Servo motor shaft, 20,000 a year, up to 5000 rpm. x = 0 is the mounting face, positive rearward.

- Output: 16 mm h6, 26 long, tip at x = -45, for a 5 mm key 25 long; M5 thread 12 deep in the tip.
- Oil seal for a 20 mm shaft, x = -2 to 3.
- Bearing 20 x 42 x 12 from x = 5, which locates the shaft both ways; bearing 15 x 35 x 11 from x = 80.5.
- Two rotor cores, 22 mm bore, fill x = 27 to 76 and must keep one angle to each other; each has a keyway for a 4 mm key. A 2 mm ring lies at each end.
- Encoder hub, 8 mm bore, from x = 97.35, with an M3 set screw at x = 100.

Output key, core key and set screw lie at one angle. Loads: 390 N across at x = -32, 150 N rearward at the tip, 7.16 N m.

Everything that turns in the motor is centred by this part, so it is turned from C45 and all its seats are ground between centres. The land under the seal is hardened.

- A 25 mm collar from x = 17 to 25 stops the front bearing on one side and the rotor on the other. Behind it the diameters only fall, so cores, rear bearing and hub all go on from the rear.
- A circlip in a 19 mm groove holds the bearing's front. This is the weakest place in bending: 390 × 37 N mm gives 21 MPa.
- Journals are 20.006 and 15.006 mm for a light press. The seal land is 19.98, so that the bearing slides over it.
- The cores press onto 22.03 mm. One 20 mm key straddles their joint and clocks both.
- The tail is 7.98 mm, so the hub slides, and has a 0.5 mm flat for the set screw.
- A small relief at the 16 mm step lets the grinding wheel run out.
- Both ends have 60° seats for the grinding centres. In plain 90° countersinks the shaft can't be held true: one centre would bottom in a 3 mm sink in the tail, with 0.6 mm of air round it at the mouth, and the other ride on the edge of the thread. So the tail has a centre hole with a 1.6 mm pilot and a 3.35 mm mouth, and the M5 thread a cone with an 8 mm mouth, which leaves 1 mm of steel under the keyway. The thread ends 12 mm from the face, and 9.4 mm of it lies below the cone.

The part in FreeCAD (millimetres):

```python
"""Shaft, built about z, which is the brief's x: 0 at the mounting face, positive rearward."""

import math
import FreeCAD as App
import Part
from FreeCAD import Vector

LEAD = 0.5  # lead-in chamfers
PITCH = {2.5: 0.45, 3: 0.5, 4: 0.7, 5: 0.8}
TAP_DRILL = {2.5: 2.05, 3: 2.5, 4: 3.3, 5: 4.2}
POINT_ANGLE = 140
CENTRE_ANGLE = 60  # both ends seat the grinding centres
SHAFT_D, SHAFT_OUT, SHAFT_END_LONG, STEP_D = 16, 45, 26, 20
KEY = 5
KEY_LONG = 25
KEYWAY_DEEP = 3
END_THREAD, END_SINK = 5, 8
RELIEF_WIDE, RELIEF_DEEP = 1.2, 0.2  # grinding relief at the step
END_THREAD_DEEP = 12
KEYWAY = KEY - 0.02  # P9
FRONT_BEARING, FRONT_BEARING_AT = (20, 42, 12), 5  # 6004
REAR_BEARING, REAR_BEARING_AT = (15, 35, 11), 80.5  # 6202
JOURNAL_OVER, SEAL_LAND_D = 0.006, STEP_D - 0.02  # k5 journals; the h8 land lets the front bearing slide over it
SHAFT_GROOVE_D = 19
SHAFT_GROOVE_WIDE = 1.3
COLLAR_AT = FRONT_BEARING_AT + FRONT_BEARING[2]
TAIL_AT = REAR_BEARING_AT + REAR_BEARING[2]
STACK_AT, LAMINATIONS, LAMINATION_T = 27, 140, 0.35
STACK = LAMINATIONS * LAMINATION_T
STACK_END_AT = STACK_AT + STACK
CORE_BORE, CORE_PRESS, COLLAR_D = 22, 0.03, 25
CORE_KEY = 4
CORE_KEY_LONG = 20
CORE_KEY_DEEP = 2.5
CORE_KEYWAY = CORE_KEY - 0.02  # P9
BALANCE_T = 2
TAIL_D, TAIL_PLAY, TAIL_END_AT, TAIL_SINK, TAIL_FLAT, TAIL_FLAT_LONG = 8, 0.02, 103.5, 3.35, 0.5, 6
TAIL_PILOT, TAIL_PILOT_DEEP = 1.6, 3.2  # keeps the centre's point clear
ROW_LONG = STACK / 2


def tan(degrees):
    return math.tan(math.radians(degrees))


def section(points):
    """A half section of (r, z) points, to revolve about z."""
    corners = [Vector(r, 0, z) for r, z in points]
    return Part.Face(Part.makePolygon(corners + corners[:1]))


def revolve(face):
    return face.revolve(Vector(0, 0, 0), Vector(0, 0, 1), 360)


def band(r0, r1, z0, z1):
    return section([(r0, z0), (r1, z0), (r1, z1), (r0, z1)])


def slot(x, z, length, width):
    """A round-ended keyway cutter along z, centred at z, with its floor at x."""
    r = width / 2
    z0, z1 = z - length / 2 + r, z + length / 2 - r
    a, b, c, d = Vector(x, -r, z0), Vector(x, -r, z1), Vector(x, r, z1), Vector(x, r, z0)
    outline = Part.Wire([
        Part.LineSegment(a, b).toShape(),
        Part.Arc(b, Vector(x, 0, z1 + r), c).toShape(),
        Part.LineSegment(c, d).toShape(),
        Part.Arc(d, Vector(x, 0, z0 - r), a).toShape(),
    ])
    return Part.Face(outline).extrude(Vector(KEY, 0, 0))


def drill_depth(d, deep):
    """How deep the full diameter is drilled for a blind thread."""
    return deep + 3 * PITCH[d]


def tapped_hole(d, deep, sink=None):
    """A blind thread with a seat for a centre, from z = 0 downward."""
    r, drilled, mouth = TAP_DRILL[d] / 2, drill_depth(d, deep), (sink or d + 0.4) / 2
    return revolve(section([(0, 0), (mouth, 0), (d / 2, (d / 2 - mouth) / tan(CENTRE_ANGLE / 2)), (d / 2, -deep), (r, -deep), (r, -drilled),
                            (0, -drilled - r / tan(POINT_ANGLE / 2))]))


SEAT_FROM, SEAT_TO, SEAT_R = STACK_AT - BALANCE_T, STACK_END_AT + BALANCE_T, (CORE_BORE + CORE_PRESS) / 2
STEP_AT, SHAFT_GROOVE_AT, SHOULDER_R = SHAFT_END_LONG - SHAFT_OUT, FRONT_BEARING_AT - SHAFT_GROOVE_WIDE, REAR_BEARING[0] / 2 + 2.5
FRONT_JOURNAL_R, REAR_JOURNAL_R = (FRONT_BEARING[0] + JOURNAL_OVER) / 2, (REAR_BEARING[0] + JOURNAL_OVER) / 2
SHAFT_FRONT = [(SHAFT_D / 2 - LEAD, -SHAFT_OUT), (SHAFT_D / 2, LEAD - SHAFT_OUT), (SHAFT_D / 2, STEP_AT),
               (SEAL_LAND_D / 2 - LEAD, STEP_AT), (SEAL_LAND_D / 2, STEP_AT + 2 * LEAD), (SEAL_LAND_D / 2, SHAFT_GROOVE_AT),
               (FRONT_JOURNAL_R, FRONT_BEARING_AT), (FRONT_JOURNAL_R, COLLAR_AT), (COLLAR_D / 2, COLLAR_AT)]
TAIL_R, CORE_KEY_AT = (TAIL_D - TAIL_PLAY) / 2, STACK_AT + ROW_LONG
SHAFT_REAR = [(TAIL_R - LEAD, TAIL_END_AT), (TAIL_R, TAIL_END_AT - LEAD), (TAIL_R, TAIL_AT),
              (REAR_JOURNAL_R - LEAD, TAIL_AT), (REAR_JOURNAL_R, TAIL_AT - LEAD), (REAR_JOURNAL_R, REAR_BEARING_AT),
              (SHOULDER_R, REAR_BEARING_AT), (SHOULDER_R, SEAT_TO + 2), (SEAT_R, SEAT_TO), (SEAT_R, SEAT_FROM), (COLLAR_D / 2, SEAT_FROM)]

shaft = revolve(section([(0, -SHAFT_OUT), *SHAFT_FRONT, *SHAFT_REAR[::-1], (TAIL_SINK / 2, TAIL_END_AT),
                         (TAIL_PILOT / 2, TAIL_END_AT - (TAIL_SINK - TAIL_PILOT) / 2 / tan(CENTRE_ANGLE / 2)), (TAIL_PILOT / 2, TAIL_END_AT - TAIL_PILOT_DEEP),
                         (0, TAIL_END_AT - TAIL_PILOT_DEEP - TAIL_PILOT / 2 / tan(POINT_ANGLE / 2))]))
shaft = shaft.cut(revolve(band(SHAFT_GROOVE_D / 2, STEP_D, SHAFT_GROOVE_AT, FRONT_BEARING_AT)))
shaft = shaft.cut(revolve(band(SHAFT_D / 2 - RELIEF_DEEP, STEP_D, STEP_AT - RELIEF_WIDE, STEP_AT)))
shaft = shaft.cut(slot(SHAFT_D / 2 - KEYWAY_DEEP, -SHAFT_OUT, 2 * KEY_LONG, KEYWAY))
shaft = shaft.cut(slot(CORE_BORE / 2 - CORE_KEY_DEEP, CORE_KEY_AT, CORE_KEY_LONG + 0.2, CORE_KEYWAY))
shaft = shaft.cut(Part.makeBox(KEY, TAIL_D, 2 * TAIL_FLAT_LONG,
                               Vector(TAIL_D / 2 - TAIL_FLAT, -TAIL_D / 2, TAIL_END_AT - TAIL_FLAT_LONG)))
thread = tapped_hole(END_THREAD, END_THREAD_DEEP, END_SINK)
thread.Placement = App.Placement(Vector(0, 0, -SHAFT_OUT), App.Rotation(Vector(1, 0, 0), 180))
shaft = shaft.cut(thread)

result = shaft.removeSplitter()
Part.show(result)
```
